The lower end of a small servo's case needs a cover that houses the control board and lets the lead out. Heights run from its outer bottom face, x from mid-length.

- Outline 23 x 12 mm, R1 corners; it meets the case body at height 8.
- Two tongues of the body reach 0.6 down into it. They follow a round-ended outline of 21.5 x 10.5.
- The motor, 11.7 across at x = -5.15, hangs down to height 3. The body has a 3 mm wide window on each broad face there, which continues down to 2.8.
- Board: round-ended, 21.3 x 10.3 x 0.8, on 0.1 film, with 1 mm free under the motor.
- Grommet at the +x end: neck 5 wide and 0.7 long, squeezed to 2.7 high under the body. Behind it a barb 6.2 wide and 1 thick reaches to height 4.35.
- Four M1.4 screws on 20.5 x 9.5, heads 2.2 across, seated at height 0.7.
- 5,000 a year, used outdoors.

I mill this from 6061-T6 and anodise it clear. The inside is cut before the outline, so that the 0.7 walls stay backed by the bar.

A 1 mm floor and the film put the board's top at 1.9, which leaves 1.1 under the motor. The room is round-ended, 21.6 x 10.6, and keeps solid corners for the screws.

Above 2.8 the room widens to 11.8 round the motor, with 0.05 clearance a side. That would leave only 0.1 mm at the broad faces. The windows remove this strip, and the wall at their edges is 0.29.

Left open, the windows would let rain in to the board. Under the motor each leaves a slit 3 wide and 0.2 high, and the 0.05 beside the can is open too. So I close the cover with a silicone-free MS-polymer sealant: a thin film goes on its rim and round the grommet's neck, and once the screws are tight each window is filled flush from 2.8 up to 8. Silicone would not do, as its vapour fouls the motor's brushes.

The screw heads sit in open corner pockets. Their 1.4 inner radius keeps them just outside the room; a square corner would reach under it and leave 0.3 of floor.

The grommet's notch is 5 x 2.7. Behind it a flat bay, 7.2 wide and 3.8 deep, gives the barb a straight wall to pull against.

The model, in CadQuery:

```python
"""Bottom cover."""

import cadquery as cq

CASE_L, CASE_W, CORNER_R = 23, 12, 1
BOTTOM_H = 8
EDGE_CHAMFER = 0.3
WALL = 0.7
ROOM_L, ROOM_W = CASE_L - 2 * WALL, CASE_W - 2 * WALL  # the bottom cover's round-ended room
SCREW_PITCH_X, SCREW_PITCH_Y = 20.5, 9.5
SCREW_HOLE_D = 1.5
HEAD_POCKET, HEAD_POCKET_R, HEAD_POCKET_DEPTH = 2.6, 1.4, 0.7
MODULE = 0.3
MOTOR_TEETH = 6
FIRST_WHEEL_TEETH = 23
THIRD_PINION_TEETH = 8
OUTPUT_TEETH = 34
OUTPUT_X = 5.5
CENTRE_X = OUTPUT_X - MODULE * (OUTPUT_TEETH + THIRD_PINION_TEETH) / 2
MOTOR_X = CENTRE_X - MODULE * (FIRST_WHEEL_TEETH + MOTOR_TEETH) / 2
MOTOR_ROOM_D = 11.8
WINDOW_W = 3
WINDOW_FROM = 2.8
FLOOR = 1
GROMMET_BAY_W, GROMMET_BAY_L, GROMMET_BAY_H, GROMMET_BAY_R = 7.2, 4, 3.8, 0.8
GROMMET_NECK = (5, 3)
NOTCH_H = 2.7  # closing the case squeezes the neck from 3 to 2.7 high

head_pockets = (
    cq.Workplane("XY")
    .rarray(CASE_L, CASE_W, 2, 2)
    .rect(2 * HEAD_POCKET, 2 * HEAD_POCKET)
    .extrude(HEAD_POCKET_DEPTH)
    .edges("|Z")
    .fillet(HEAD_POCKET_R)
)

room = cq.Workplane("XY", origin=(0, 0, FLOOR)).slot2D(ROOM_L, ROOM_W).extrude(BOTTOM_H)

# Room for the motor and the foot of both windows, which are filled with sealant once the case is shut
motor_plane = cq.Workplane("XY", origin=(MOTOR_X, 0, WINDOW_FROM))
motor_room = motor_plane.circle(MOTOR_ROOM_D / 2).extrude(BOTTOM_H)
windows = motor_plane.rect(WINDOW_W, 2 * CASE_W).extrude(BOTTOM_H)

# Notch for the grommet, with a flat bay for its barb behind it
notch = (
    cq.Workplane("XY", origin=(CASE_L / 2, 0, BOTTOM_H - NOTCH_H))
    .rect(4 * WALL, GROMMET_NECK[0])
    .extrude(NOTCH_H)
)
grommet_bay = (
    cq.Workplane("XY", origin=((ROOM_L - GROMMET_BAY_L) / 2, 0, BOTTOM_H - GROMMET_BAY_H))
    .rect(GROMMET_BAY_L, GROMMET_BAY_W)
    .extrude(GROMMET_BAY_H)
    .edges("|Z")
    .fillet(GROMMET_BAY_R)
)

screw_holes = (
    cq.Workplane("XY")
    .rarray(SCREW_PITCH_X, SCREW_PITCH_Y, 2, 2)
    .circle(SCREW_HOLE_D / 2)
    .extrude(BOTTOM_H)
)

cover = (
    cq.Workplane("XY")
    .rect(CASE_L, CASE_W)
    .extrude(BOTTOM_H)
    .edges("|Z")
    .fillet(CORNER_R)
    .cut(head_pockets)
    .faces("<Z")
    .edges()
    .chamfer(EDGE_CHAMFER)
    .cut(room)
    .cut(motor_room)
    .cut(windows)
    .cut(notch)
    .cut(grommet_bay)
    .cut(screw_holes)
)

result = cover
```
